Design the bar that joins a hanging module to its host machine.

Take x from the left end of the module's neck pad, z up from the pad's top face and y from the bar's centre line. The pad is 38 long and 7 thick; two M4 screws come up through it at x 9 and 21, y −2.5. The bar must not turn on it.

The host's lug has its underside at z 2, with M5 threads at x 50, y ±9, screwed from below. The position along x must adjust by at least 1.5 each way. A needle works beyond x 60, so stay short of that.

Someone may lean on the module with 150 N, downward at x −184. Nothing may bend for good. Yearly need: 800, used indoors.

The load sits far out, so the lug end decides the material. The tongue is 30 wide and 6 thick, but two 6 mm slots leave 18 mm. At the bolts the stress is 150 × 234/(18 × 6²/6) = 325 MPa. Mild steel would yield; quenched and tempered 42CrMo4, at 650 MPa or more, has a factor of two.

The slots are 10 long overall, which gives an M5 screw 2.5 mm of adjustment each way. The bar moves with the module, so it ends at x 57: pushed fully toward the needle, its end stands at x 59.5, 0.5 mm short of the limit. An end at x 59 would reach 61.5, 1.5 mm past it. Beyond the slots, 2 mm of steel remain.

Over the pad the bar is 18 wide and 7 thick, with M4 threads through its full thickness. A shoulder 4 deep at each end of the pad, with 0.02 mm of play, stops it turning without dowels. All of this is straight milling from bar stock. Nickel protects it.

The model, in OpenSCAD:

```openscad
// Hanger bar. z upward from the neck's pad, which lies in a channel between two cheeks and so cannot turn.

$fn = 96;

CLEAR_5 = 5.5;
SLIP = 0.02;
HANGER_ADJUST = 4;
PAD_L = 38;
PAD_SCREWS = [9, 21];
PAD_SCREW_W = 23.5;
PAD_SCREW_D = 4;
// pushed 2.5 toward the needle, the end still stays short of 60; BAR_W, like PAD_SCREW_W, is measured from the face of the module's main plate
BAR_X = [-5, 57];
BAR_W = 21;
BAR_WIDTH = 18;
BAR_T = 7;
BAR_CHEEK = 4;
// the tongue goes under the host's lug
TONGUE_X = 43;
TONGUE_WIDTH = 30;
TONGUE_T = 6;
BAR_SLOTS = [[50, -9], [50, 9]];

half = BAR_WIDTH / 2;
wide = TONGUE_WIDTH / 2;
shoulder = PAD_L + 1;
end_r = 1;
inner_r = 3.5;
shoulder_r = 1;
tip_r = 2;
eps = 0.01;

module outline() {
    // the bar, running on into the tongue
    hull() {
        for (s = [-1, 1])
            translate([BAR_X[0] + end_r, s * (half - end_r)]) circle(end_r);
        translate([shoulder, -half]) square([1, BAR_WIDTH]);
    }

    // the wide tongue
    hull()
        for (s = [-1, 1]) {
            translate([shoulder + shoulder_r, s * (wide - shoulder_r)]) circle(shoulder_r);
            translate([BAR_X[1] - tip_r, s * (wide - tip_r)]) circle(tip_r);
        }

    // fillets in the inner corners of the shoulders
    for (m = [0, 1])
        mirror([0, m])
            difference() {
                translate([shoulder - inner_r, half - 1]) square([inner_r + 1, inner_r + 1]);
                translate([shoulder - inner_r, half + inner_r]) circle(inner_r);
            }
}

module slot(length, d) {
    hull()
        for (s = [-1, 1])
            translate([s * length / 2, 0]) circle(d = d);
}

difference() {
    translate([0, 0, -BAR_CHEEK])
        linear_extrude(BAR_CHEEK + BAR_T) outline();

    // channel for the neck's pad
    translate([-SLIP, -wide - eps, -BAR_CHEEK - eps])
        cube([PAD_L + 2 * SLIP, TONGUE_WIDTH + 2 * eps, BAR_CHEEK + eps]);

    // room above the tongue
    translate([TONGUE_X, -wide - eps, TONGUE_T - BAR_CHEEK])
        cube([BAR_X[1] - TONGUE_X + eps, TONGUE_WIDTH + 2 * eps, BAR_T + BAR_CHEEK - TONGUE_T + eps]);

    // here the module is set along x on its host
    for (p = BAR_SLOTS)
        translate([p[0], p[1], -BAR_T])
            linear_extrude(2 * BAR_T + eps) slot(HANGER_ADJUST, CLEAR_5 + 0.5);

    // pad screws
    for (x = PAD_SCREWS)
        translate([x, BAR_W - PAD_SCREW_W, -eps])
            cylinder(d = PAD_SCREW_D, h = BAR_T + 2 * eps);
}
```
